Above a toy robot's torso, a small bar keeps a cable loop in place, and two of these pieces hold it up. Each plugs down into a 4.9 mm hole, 7.8 mm deep, with a 6 mm counterbore 0.8 mm deep at its upper end and a relief 6 mm wide in its lowest 0.8 mm. It must offer a 4.9 mm round hole, running fore and aft, 4 mm above the hole's top grid plane, which lies 0.1 mm above its mouth, for a pin with a 5.8 mm collar. A turning bush 7.4 mm in diameter stands 8 mm to one side, centre to centre. The load is a tug on the cable, about 5 N each. Fitting and removal are by hand, indoors. 40,000 are required yearly.

Two pins must cross at right angles within a few millimetres, so I make one of them the head of the other. The head is a round eye 7.4 mm wide and 7.8 mm thick, with a flat shoulder 4 mm from the eye's centre. The turning bush beside it keeps 0.6 mm of clearance.

Below the shoulder is a hollow, slotted pin. Its shank is 4.98 mm on the outer half and 4.8 mm behind that, so only part of its length has to be forced in. A 5.5 mm lip catches in the relief, and its 45 degree back lets a hand pull it out.

The slotted end must flex at each fitting, which suits acetal. It is injection moulded and parted across the eye, so the mould halves core the eye from both faces. One slide draws the pin's bore.

The part in FreeCAD (millimetres):

```python
"""Eye pin. The origin is the eye's centre; +x points down into the hole, whose top grid plane is x = 4, and z runs fore and aft."""

import math

import FreeCAD as App
import Part
from FreeCAD import Vector

PITCH = 8
GAP = 0.2  # between neighbours on the grid
THICK = PITCH - GAP  # a beam, along its holes
WIDE = 7.4  # a beam, across its holes
HOLE, HOLE_LAND = 4.9, 0.3  # pin hole of the system; a friction pin grips its parallel land
COUNTERBORE, COUNTERBORE_DEPTH = 6, 0.8  # 6.2 in the system, which leaves too thin a rim
DRAFT = 0.6
SLOPE = math.tan(math.radians(DRAFT))
SMOOTH, TIGHT = 4.8, 4.98  # shank of every pin; the bands of a friction pin
BAND, BAND_RAMP = 1, 0.5  # a band lies over a slot, where the wall gives
COLLAR, COLLAR_HALF = 5.8, 0.8
LIP, LIP_LEAD, LIP_LAND, LIP_FLATS, PIN_TIP = 5.5, 0.35, 0.1, 2.8, 4.8
PIN_BORE, PIN_SLOT, PIN_SLOT_LONG = 2.8, 1.5, 6.8


def polygon_face(points):
    return Part.Face(Part.makePolygon(points + points[:1]))


def pin_hole():
    """Through a beam along z, with a counterbore at each end."""
    floor = THICK / 2 - COUNTERBORE_DEPTH
    half = [
        (HOLE / 2, HOLE_LAND / 2),
        (HOLE / 2 + (floor - HOLE_LAND / 2) * SLOPE, floor),
        (COUNTERBORE / 2, floor),
        (COUNTERBORE / 2 + (PITCH / 2 - floor) * SLOPE, PITCH / 2),
        (0, PITCH / 2),
    ]
    outline = [(r, -z) for r, z in reversed(half)] + half
    profile = polygon_face([Vector(r, 0, z) for r, z in outline])
    return profile.revolve(Vector(0, 0, 0), Vector(0, 0, 1), 360)


def prong():
    """One end of a pin, along x from the middle of its collar: hollow, slotted, with a lip that catches in the counterbore.

    The lip's back slopes at 45 degrees, so a hand pulls the pin out again. A friction pin is tight only on a band in each hole.
    """
    end = PITCH - GAP / 2
    crest = end - LIP_LEAD - LIP_LAND
    catch = crest - (LIP - TIGHT) / 2
    middle = PITCH / 2
    outline = [  # the band runs on to the lip, and the collar's root sinks into the head
        (-GAP, 0),
        (0, 0),
        (0, PIN_BORE / 2),
        (end, PIN_BORE / 2 + end * SLOPE),
        (end, PIN_TIP / 2),
        (crest + LIP_LAND, LIP / 2),
        (crest, LIP / 2),
        (catch, TIGHT / 2),
        (middle - BAND / 2, TIGHT / 2),
        (middle - BAND / 2 - BAND_RAMP, SMOOTH / 2),
        (COLLAR_HALF, SMOOTH / 2),
        (COLLAR_HALF, COLLAR / 2),
        (-GAP, COLLAR / 2),
    ]
    profile = polygon_face([Vector(x, y, 0) for x, y in outline])
    body = profile.revolve(Vector(0, 0, 0), Vector(1, 0, 0), 360)

    r = PIN_SLOT / 2
    x = end - PIN_SLOT_LONG + r
    round_end = Part.Arc(Vector(x, r, -LIP), Vector(x - r, 0, -LIP), Vector(x, -r, -LIP)).toShape()
    sides = Part.makePolygon([
        Vector(x, -r, -LIP),
        Vector(end + 1, -r, -LIP),
        Vector(end + 1, r, -LIP),
        Vector(x, r, -LIP),
    ])
    slot = Part.Face(Part.Wire([round_end] + sides.Edges)).extrude(Vector(0, 0, 2 * LIP))
    body = body.cut(slot)

    for z in (-LIP_FLATS / 2 - 2, LIP_FLATS / 2):
        body = body.cut(Part.makeBox(1, LIP, 2, Vector(catch, -LIP / 2, z)))
    return body


def head_section(z):
    inset = abs(z) * SLOPE
    r = WIDE / 2 - inset
    x = PITCH / 2 - inset
    arc = Part.Arc(Vector(0, r, z), Vector(-r, 0, z), Vector(0, -r, z)).toShape()
    sides = Part.makePolygon([Vector(0, -r, z), Vector(x, -r, z), Vector(x, r, z), Vector(0, r, z)])
    return Part.Wire([arc] + sides.Edges)


def pin_head(hole):
    """An eye along z."""
    sections = [head_section(z) for z in (-THICK / 2, 0, THICK / 2)]
    return Part.makeLoft(sections, True, True).cut(hole)


hole = pin_hole()

pin = pin_head(hole).fuse(prong().translated(Vector(PITCH / 2, 0, 0))).removeSplitter()

result = pin
Part.show(result)
```
